Through the middle of a hollow joint drive runs a 6.4 mm cable, and it must be kept off an input shaft of 13 mm bore that spins at up to 3,300 rpm between 34 and 74 mm from the drive's output face. The guard we need stands in a 12.1 mm seat of the slow output flange, from 12 to 26 mm, and reaches up to 79.5 mm, where a small magnet holder sits on its last 4.5 mm and shows the joint's angle to a sensor, so the holder must not turn on it. The holder is bored 12.08 mm and can be keyed to suit; 200 a year.

Stock drawn tube of 12 x 1 mm in 6061-T6 does nearly all of this. Its outside leaves 0.5 mm all round to the spinning shaft, and its 10 mm bore leaves the cable free to twist as the joint turns. It only needs facing to 67.5 mm and a 0.3 mm chamfer on every edge, so that the ends don't cut the cable's sleeve.

The lower 14 mm are bonded into the flange with 0.1 mm of play, enough length to keep so slender a tube upright. For the holder I mill two flats, 11.4 mm across. They take only 0.3 mm from each side, so 0.7 mm of wall is left, and they fix the magnet's angle by shape and not by glue alone. The flats are 5 mm long against the holder's 4.5, so it seats without touching their ends. The metal stays bare.

CAD program (build123d, mm):

```python
"""Cable tube. Keeps the wires off the input shaft, and brings the output's angle up to the board by two flats."""

import math
from build123d import *

TUBE_D = (10, 12)
TUBE_Z = (12, 79.5)
TUBE_FLATS, TUBE_FLATS_L = 11.4, 5
CUT = Mode.SUBTRACT


def level(z):
    return Plane.XY.offset(z)


def rounded(corners):
    """A face through corners (x, y), or (x, y, radius) where it is rounded."""
    with BuildSketch() as face:
        points = [c[:2] for c in corners]
        clockwise = sum(a[0] * b[1] - a[1] * b[0] for a, b in zip(points, points[1:] + points[:1])) < 0
        Polygon(*(points[::-1] if clockwise else points), align=None)
        for x, y, radius in (c for c in corners if len(c) == 3):
            fillet(face.vertices().sort_by_distance((x, y, 0))[0], radius)
    return face.sketch


def chamfered(profile):
    """The corners (diameter, z) of a turned profile, those given as (diameter, z, chamfer) cut off."""
    out = []
    for before, (d, z, *cut), after in zip(profile[-1:] + profile, profile, profile[1:] + profile[:1]):
        for other in (before, after) if cut else ():
            share = cut[0] / math.hypot((other[0] - d) / 2, other[1] - z)
            out.append((d + (other[0] - d) * share, z + (other[1] - z) * share))
        out += [] if cut else [(d, z)]
    return out


def half_section(profile):
    return Plane.XZ * rounded([(d / 2, z) for d, z in chamfered(profile)])


TUBE_PROFILE = [(TUBE_D[0], TUBE_Z[0], 0.3), (TUBE_D[1], TUBE_Z[0], 0.3), (TUBE_D[1], TUBE_Z[1], 0.3), (TUBE_D[0], TUBE_Z[1], 0.3)]

with BuildPart() as part:
    revolve(half_section(TUBE_PROFILE), Axis.Z)
    with BuildSketch(level(TUBE_Z[1])):
        Circle(TUBE_D[1])
        Rectangle(TUBE_FLATS, 2 * TUBE_D[1], mode=CUT)
    extrude(amount=-TUBE_FLATS_L, mode=CUT)

result = part.part
```
